In the spring balancer of a robot arm, two nested compression springs push on a plate at the end of a pull rod. That plate is your part.

Measure along the rod from its shoulder (z = 0). The rod is 50 mm thick up to there; beyond it goes on as a 36 mm tail, threaded from z = 38 to 84, for a nut 55 mm across flats and 31 mm high. The outer spring is 310 mm outside and 250 inside, and ends at z = 24. The inner one is 234 outside and 186 inside, and ends at z = 12. At full stroke they push with 25.4 and 13.7 kN towards the nut. Both must stay centred.

On assembly everything passes through a 318 mm opening. It runs in grease; 50 a year.

Both springs end at different heights, so the plate is a stepped disc, turned in one piece from 310 mm C45 bar, which leaves 6 mm a side for the bar's skin and tolerance.

A 182 mm step centres the inner spring and a 246 mm step the outer one, each 12 mm high and with 2 mm of play all round. The flange behind them is 298 mm across, wide enough to carry the outer wire's middle at 280 mm, and passes the opening with 10 mm to spare.

The steps also put the metal where the bending is. Around the nut the plate is 46 mm thick. There the springs' moment, spread over the nut's rim, gives about 65 MPa as a rough strip estimate. The flange is 22 mm thick and sees far less.

The 37 mm hole clears the rod's tail, so the plate is clamped between shoulder and nut. The steel stays bare, as it runs in grease.

The part in CadQuery (millimetres):

```python
"""Spring plate. Here z = 0 is the outer spring's seat, 24 mm beyond the rod's shoulder, and z runs towards the nut."""

import cadquery as cq

LEAD_IN = 0.5

OUTER_SPRING = (310, 30, 13)
INNER_SPRING = (234, 24, 16)
OUTER_PILOT, INNER_PILOT, PILOT_HIGH = *(outside - 2 * wire - 4 for outside, wire, _ in (OUTER_SPRING, INNER_SPRING)), 12

outer_pilot = (
    cq.Workplane("XY")
    .workplane(offset=-PILOT_HIGH)
    .circle(OUTER_PILOT / 2)
    .extrude(PILOT_HIGH)
    .faces("<Z").edges().chamfer(LEAD_IN)
)
inner_pilot = (
    cq.Workplane("XY")
    .workplane(offset=-2 * PILOT_HIGH)
    .circle(INNER_PILOT / 2)
    .extrude(PILOT_HIGH)
    .faces("<Z").edges().chamfer(LEAD_IN)
)

result = (
    cq.Workplane("XY")
    .circle(298 / 2)
    .extrude(22)
    .faces("<Z or >Z").edges().chamfer(LEAD_IN)
    .union(outer_pilot)
    .union(inner_pilot)
    .faces(">Z").workplane(origin=(0, 0, 22))
    .hole(37)
    .edges(cq.selectors.RadiusNthSelector(0)).chamfer(LEAD_IN)
)
```
